Raised grey trim for the right flank of a toy robot, egg-shaped and narrowing downward, with a silver disc sunk in its upper part. Datum: the disc's centre projected on the panel's flat outer face; x forward, y up, z outward, mm.
- The joint between the body's front and rear shells runs down x 0. The rear shell pulls off backward for service while the panel stays on the front one.
- At x 0 the body's skin lies 3.5 under the face near the disc and 2.8 under it at y -54. It curves away forward. Behind the joint the rear shell has a pad with the panel's outline, which stands 0.2 over the skin at x 0 and runs back nearly straight, falling inward at 0.7°.
- The body has openings 24.6 across at the datum and 4.3 across at y -50.
- The disc is 17.6 across and 2.2 thick, with a 3.85 peg behind. It seats at z -6.
- Room on the body: 100 high, 45 wide.
- No visible fasteners. 30,000 a year.

The panel has to bridge a joint yet belong to only one side of it. I cement it to the front shell and leave 0.15 mm of play over the rear one, which then slides out from under it. Behind the joint the panel's back runs parallel to x, though the pad under it falls inward at 0.7°, or 0.22 mm over 18 mm. If the back followed the pad, the rear shell's front edge would use up the play and rub by 0.07 mm on its way out. The straight back keeps the 0.15 mm all the way and leaves a gap of 0.37 mm at the panel's rear edge.

It is a hollow ABS moulding with a 1.7 mm wall. The face measures 88 x 33 mm, and its edge is bevelled at 28°, which gives the raised look and ample draft. The back edge is cut to the body's curve in front of the joint and parallel to x behind it.

The disc's well narrows from 22.6 to 18.6 mm across and is 6 mm deep, with a 4 mm hole for the disc's peg. The underside of the well dips into the body's large opening, and a 3.9 mm peg enters the small one 50 mm lower. The joint halves the large opening, so the front shell alone lets the panel swing backward about its peg, and about 1.2 mm forward at the disc, where the skin curves away from the tapering well. An acetal jig on the front shell must therefore hold the panel by its bevelled edge while the cement sets. It may sit at most 0.15 mm too far back, or the step in its back meets the rear shell's pad and keeps the joint open. The rear shell itself can't serve as the jig, since cement pressed out at the joint could hold it fast.

CAD program (CadQuery, mm):

```python
"""Side panel right, on the brief's datum and axes.
BODY, SEAM and PANEL_AT are in the robot's axes: origin on the floor under the axle, x forward, y to its left, z up."""

import cadquery as cq
from math import cos, hypot, radians, sin, sqrt, tan

BODY = [
    (22, 69, 69, 66, 2.5, 2.6),
    (52, 69.5, 70, 64, 2.35, 2.6),
    (82, 69.5, 70.5, 62.5, 2.15, 2.6),
    (112, 68.5, 71, 61, 2.05, 2.55),
    (142, 66, 71, 59, 2, 2.5),
    (172, 61.5, 71, 57.5, 2, 2.45),
    (202, 55.5, 69, 56, 2, 2.4),
    (232, 49, 62.5, 51.5, 2, 2.3),
    (262, 42, 45, 39.5, 2, 2.3),
]
DRAFT = 0.7
SEAM = 3  # x of the joint between the shells
SEAM_DRAFT = 1.5
LAP_PLAY = 0.15
GLUE = 0.05  # bond line
PANEL_AT, PANEL_LEAN = (SEAM, 61.7, 157.3), 2.7  # middle of the well, on the panel's face
PANEL_TOP, PANEL_FOOT, PANEL_SIDE_R = (8, 16.5), (-54, 9.5), 260  # end arcs: height over the well, radius
PANEL_BEVEL, PANEL_DEEP, PANEL_WALL = 28, 8, 1.7
PANEL_PEG_Y, PANEL_PEG, PANEL_PAD = -50, 4, 0.2
WELL_R, WELL_FLOOR_R, WELL_DEEP, WELL_ROUND = 11.3, 9.3, 6, 1
DISC_PEG = 4
PANEL = cq.Plane(origin=PANEL_AT, xDir=(-1, 0, 0), normal=(0, cos(radians(PANEL_LEAN)), sin(radians(PANEL_LEAN))))


def turned(profile):
    """A profile of (radius, height) revolved about z."""
    return cq.Workplane("XZ").polyline(profile).close().revolve(360, (0, 0, 0), (0, 1, 0))


def bore(mouth, d, depth, lead=0.3):
    """A straight hole with a lead-in, down from height mouth."""
    return turned([(0, mouth), (d / 2 + lead, mouth), (d / 2, mouth - lead), (d / 2, mouth - depth), (0, mouth - depth)])


def row(z):
    """The body's section at any height."""
    k = min(max(int((z - BODY[0][0]) // (BODY[1][0] - BODY[0][0])), 0), len(BODY) - 2)
    t = (z - BODY[k][0]) / (BODY[k + 1][0] - BODY[k][0])
    return [a + t * (b - a) for a, b in zip(BODY[k], BODY[k + 1])]


def half_section(z, inset):
    """Reach from the seam, half width and fullness of the front half, inset from the skin."""
    below, here, above = row(z - 1), row(z), row(z + 1)
    square = lambda i: here[i] - inset * hypot(1, (above[i] - below[i]) / 2)
    return square(1) - SEAM, square(3), here[4]


def skin_point(z, angle, inset):
    reach, half, full = half_section(z, inset)
    c, s = cos(radians(angle)), sin(radians(angle))
    r = (abs(c) ** full + abs(s) ** full) ** (-1 / full)
    return cq.Vector(SEAM + reach * r * c, (half - reach * r * c * tan(radians(SEAM_DRAFT))) * r * s, z)


def skin_edge(z, inset):
    reach = half_section(z, inset)[0]
    lean, step = tan(radians(SEAM_DRAFT)), reach * radians(15)
    points = [skin_point(z, angle, inset) for angle in range(-90, 91, 15)]
    tangents = [cq.Vector(step, lean * step, 0), cq.Vector(-step, lean * step, 0)]
    return cq.Edge.makeSpline(points, tangents=tangents, parameters=list(range(13)), scale=False)


def hull(inset):
    """The front half of the body as a solid, inset from its skin."""
    sections = []
    for z, *_ in BODY:
        edge = skin_edge(z, inset)
        sections.append(cq.Wire.assembleEdges([edge, cq.Edge.makeLine(edge.endPoint(), edge.startPoint())]))
    return cq.Solid.makeLoft(sections)


def flanks(lift, past=0):
    """The body's left outline at the seam, drawn straight backward: the panel's back, from under which the rear shell's pads slide out."""
    edge = [(half_section(z, -lift)[1], z) for z, *_ in BODY]
    return (
        cq.Workplane("YZ", origin=(SEAM - 26, 0, 0))
        .moveTo(0, edge[0][1])
        .lineTo(*edge[0])
        .spline(edge[1:], includeCurrent=True)
        .lineTo(0, edge[-1][1])
        .close()
        .extrude(26 + past)
        .val()
    )


def panel_block(inset):
    """The side panel's egg-shaped block with its bevel; z = 0 is its face."""
    grow = PANEL_DEEP * tan(radians(PANEL_BEVEL)) - inset / cos(radians(PANEL_BEVEL))
    (y1, r1), (y2, r2) = PANEL_TOP, PANEL_FOOT
    a, b = PANEL_SIDE_R - r1, PANEL_SIDE_R - r2
    down = (a * a - b * b + (y1 - y2) ** 2) / (2 * (y1 - y2))
    centre = cq.Vector(-sqrt(a * a - down * down), y1 - down, 0)
    upper, lower = (centre + (cq.Vector(0, y, 0) - centre).normalized() * (PANEL_SIDE_R + grow) for y in (y1, y2))
    flank = centre + ((upper + lower) * 0.5 - centre).normalized() * (PANEL_SIDE_R + grow)
    return (
        cq.Workplane("XY", origin=(0, 0, -PANEL_DEEP))
        .moveTo(upper.x, upper.y)
        .threePointArc((0, y1 + r1 + grow), (-upper.x, upper.y))
        .threePointArc((-flank.x, flank.y), (-lower.x, lower.y))
        .threePointArc((0, y2 - r2 - grow), (lower.x, lower.y))
        .threePointArc((flank.x, flank.y), (upper.x, upper.y))
        .close()
        .extrude(PANEL_DEEP - inset, taper=PANEL_BEVEL)
    )


def panel_well(wall, top):
    flare = (WELL_R - WELL_FLOOR_R) / WELL_DEEP
    return turned([(0, -WELL_DEEP - wall), (WELL_FLOOR_R + wall * (1 - flare), -WELL_DEEP - wall), (WELL_R + wall + flare * top, top), (0, top)])


def make_side_panel_left():
    to_panel = cq.Location(PANEL).inverse
    peg = cq.Workplane("XY", origin=(0, PANEL_PEG_Y, -6.5)).circle((PANEL_PEG - 0.1) / 2).extrude(5.5, taper=-DRAFT)
    return (
        panel_block(0)
        .faces(">Z")
        .edges()
        .fillet(2)
        .cut(cq.Workplane(obj=hull(-GLUE).moved(to_panel)))
        .cut(cq.Workplane(obj=flanks(PANEL_PAD + LAP_PLAY, LAP_PLAY).moved(to_panel)))
        .cut(panel_block(PANEL_WALL))
        .union(panel_well(1.5, -1))
        .union(peg)
        .cut(panel_well(0, 1))
        .cut(bore(-WELL_DEEP, DISC_PEG, 3))
        .faces(">Z")
        .edges(cq.selectors.NearestToPointSelector((0, 0, 0)))
        .fillet(WELL_ROUND)
    )


result = make_side_panel_left().mirror("YZ")
```
